Spacers hold apart the chassis plate and two electronics decks of a service robot. The same piece also carries the ends of a battery strap.

Requirements:
- Distance between the faces it separates: 108 mm, equal within a set so that the decks don't rock.
- It is joined at both ends by M6 screws or studs on its own axis, which reach 10.5 to 13 mm into it.
- Load: up to 500 N along the axis, push or pull, when someone leans on the robot's trays; 15 N sideways.
- A fitter must be able to hold it while the end screws are tightened, with boards and leads close by.
- Low mass, since each robot has ten.
- Dry indoor use; 1,200 a year.

Ten per robot makes 1,200 a year, so the piece should need as little machining as possible. I use drawn hexagon bar, 10 mm across flats. The lathe faces it to 108 mm and drills and taps both ends, and the flats are left as drawn for a 10 mm spanner.

An M6 thread leaves 2 mm of wall at the flats and 58 mm² of metal. At 500 N that is 9 MPa, so aluminium is ample. It weighs 23 g where steel would weigh 66, which saves about 0.4 kg on each robot.

The threads are 15 mm deep, 2 mm more than the longest screw reaches, so no screw can bottom before it clamps. The drill goes 3 mm further for the tap's lead.

The model, in CadQuery:

```python
"""Pillar."""

import math
import cadquery as cq

PILLAR_H = 108
PILLAR_AF = 10
PILLAR_THREAD = 15


def tan(angle):
    return math.tan(math.radians(angle))


PITCH = {3: 0.5, 4: 0.7, 5: 0.8, 6: 1, 12: 1.75}


def tapped(size, deep, z, way):
    """A blind thread to cut from the end at z of a turned piece."""
    core, floor = (size - PITCH[size]) / 2, deep + 3 * PITCH[size]
    points = [(0, 0), (size / 2, 0), (size / 2, deep), (core, deep), (core, floor), (0, floor + core / tan(70))]
    return (
        cq.Workplane("XZ")
        .polyline([(r, z + way * h) for r, h in points])
        .close()
        .revolve(360, (0, 0, 0), (0, 1, 0))
    )


result = (
    cq.Workplane("XY")
    .polygon(6, PILLAR_AF / math.cos(math.radians(30)))
    .extrude(PILLAR_H)
    .cut(tapped(6, PILLAR_THREAD, 0, 1))
    .cut(tapped(6, PILLAR_THREAD, PILLAR_H, -1))
)
```
